This part joins a motor's magnet ring to its shaft. Measure z along the shaft from the pinion's end face, where your part stops.

- Shaft: 8.53 mm seat from z 0 to 7.2; the ball bearing's inner ring begins at z 8.2 and should rest on your part.
- Magnet ring: bore 69.4 mm, outside 72.4 mm, lower end at z 2.8. It runs 0.3 mm off the stator.
- Fixed neighbours: a wall up to z 1.0 with a 15 mm hole; coils from z 4.4, between radii 26 and 32.3 mm; a hub from z 7.2 with a 14.4 mm opening.

Peak torque is 1.33 N m at up to 2,775 rpm. The motor reverses with every step of a walking person, so inertia counts. Ten a year.

With an air gap of 0.3 mm, the ring's seat must run true to the bore. I turn both in one chucking, from 7075-T6.

The bell is a disc 1.8 mm thick, from z 2.0 to 3.8. That leaves 1.0 mm to the wall below and 0.6 mm to the coils. At its rim a step of 69.36 mm centres the magnet ring, which stands on the ledge outside it and is glued.

The bore is 8.5 mm, a press fit of 0.03 mm. Peak torque is 313 N at that radius, or about 1.7 MPa over the seat, so no key is needed. The 14 mm hub passes through the wall's hole. Above z 6.7 it narrows to 10.4 mm, to enter the fixed hub and touch only the bearing's inner ring.

Six holes of 18 mm take out about 40% of the disc. They leave spokes 4 mm wide at the narrowest and keep the inertia down.

CAD program (build123d, mm):

```python
"""Rotor bell. The pinion's end face, z 0 in the brief, lies at z = 31.8 here."""

from build123d import *

LEAD_IN = 0.3
PINION_Z = 26.8
PINION_W = 5
BELL_SEAT = 8.5
BELL_Z, BELL_STEP, BELL_TOP, BELL_HUB, BELL_VENTS = 33.8, 34.6, 35.6, 14, (6, 22, 18)
STATOR_Z = 38.5
ROTOR_D = 72.4
ROTOR_IRON = 69.4
GLUE_GAP = 0.04
INNER_ABUT = 10.4
ROTOR_BEARING_Z = 40


def turned(section):
    """A solid of revolution about z from (diameter, z) corners."""
    with BuildPart() as blank:
        with BuildSketch(Plane.XZ):
            Polygon(*[(d / 2, z) for d, z in section], align=None)
        revolve(axis=Axis.Z)
    return blank.part


def seat(d, z, down=True):
    """The corners of a lead-in at the mouth of a bore."""
    return [(d + 2 * LEAD_IN, z), (d, z - LEAD_IN)] if down else [(d, z + LEAD_IN), (d + 2 * LEAD_IN, z)]


BELL_SECTION = [*seat(BELL_SEAT, PINION_Z + PINION_W, False), (BELL_HUB, PINION_Z + PINION_W), (BELL_HUB, BELL_Z), (ROTOR_D, BELL_Z), (ROTOR_D, BELL_STEP), (ROTOR_IRON - GLUE_GAP, BELL_STEP), (ROTOR_IRON - GLUE_GAP, BELL_TOP),
                (BELL_HUB, BELL_TOP), (BELL_HUB, STATOR_Z), (INNER_ABUT, STATOR_Z), (INNER_ABUT, ROTOR_BEARING_Z), (BELL_SEAT, ROTOR_BEARING_Z)]

blank = turned(BELL_SECTION)
with BuildPart() as bell:
    add(blank)
    with PolarLocations(BELL_VENTS[1], BELL_VENTS[0]):
        Hole(BELL_VENTS[2] / 2, 2 * BELL_TOP)

result = bell.part
```
